- Lies between a clamping nut and a socket in a truck's bed, and passes the post's side load to the socket. It must not turn with the nut.
- Datum: the socket's top face, on the post's axis.
- The opening below is obround, 41 x 27 mm, in a lip 14 mm thick; other lips may be as thin as 9 mm.
- The post is 25.4 mm across.
- A 12.7 mm cross pin in the post lies under the lip, across the opening's short side. On the thinnest lip, its top is only 9 mm below the datum.
- The nut above is 44.45 mm across flats. Thickness here raises the whole frame, so 6 mm at most.
- Loads: 21.9 kN down, and 6.7 kN along the opening.
- Rain, salt. Quantity: 4,000 a year.

Two lugs that fill the ends of the opening do both jobs: they carry the side load and stop the washer turning. They follow an obround of 38.1 x 25.4 mm, which leaves 1.45 mm at each end and 0.8 mm at each side. They are 9.5 mm deep, so 6.7 kN bears on them at about 28 MPa. A gap of 14 mm between them lets the cross pin lie there when the lip is thin.

The flange is 47.6 mm across and 5 mm thick. It covers the nut's flats and rests on about 680 mm² of lip, at 32 MPa. The bore of 26.2 mm slides over the post and cuts the lugs to crescents.

That shape would need milling on every piece. At 4,000 a year one wax die is better, so the washer is investment cast in steel and zinc plated. Fillets of 0.6 mm at the lugs and 1 mm round the rim suit the casting.

The part in OpenSCAD (millimetres):

```openscad
// Washer.

$fn = 96;

WASHER_D = 47.6;
WASHER_T = 5;
WASHER_R = 1;
WASHER_BORE = 26.2;
LUG_L = 38.1;
LUG_W = 25.4;
LUG_H = 9.5;
LUG_GAP = 14;
LUG_R = 0.6;  // casting fillet

eps = 0.01;

// section of a lug with its wall at x = w, flared into the underside
module lug_section(w) {
    steps = $fn / 4;
    polygon(concat(
        [[0, -LUG_H], [w, -LUG_H]],
        [for (i = [0:steps])
            let (a = 180 - 90 * i / steps)
            [w + LUG_R + LUG_R * cos(a), -LUG_R + LUG_R * sin(a)]],
        [[w + LUG_R, eps], [0, eps]]
    ));
}

module lug() {
    intersection() {
        // round outer wall
        translate([(LUG_L - LUG_W) / 2, 0, 0])
            rotate_extrude()
                lug_section(LUG_W / 2);

        // flat wall at the gap
        translate([LUG_GAP / 2 + LUG_L, 0, 0])
            rotate([90, 0, 0])
                linear_extrude(height = 2 * LUG_W, center = true)
                    mirror([1, 0])
                        lug_section(LUG_L);
    }
}

module lugs() {
    lug();
    mirror([1, 0, 0]) lug();
}

module disc() {
    rotate_extrude()
        hull() {
            square([WASHER_D / 2 - WASHER_R, WASHER_T]);
            for (z = [WASHER_R, WASHER_T - WASHER_R])
                translate([WASHER_D / 2 - WASHER_R, z])
                    circle(r = WASHER_R);
        }
}

module washer() {
    difference() {
        union() {
            disc();
            lugs();
        }
        translate([0, 0, -LUG_H - 1])
            cylinder(d = WASHER_BORE, h = LUG_H + WASHER_T + 2);
    }
}

washer();
```
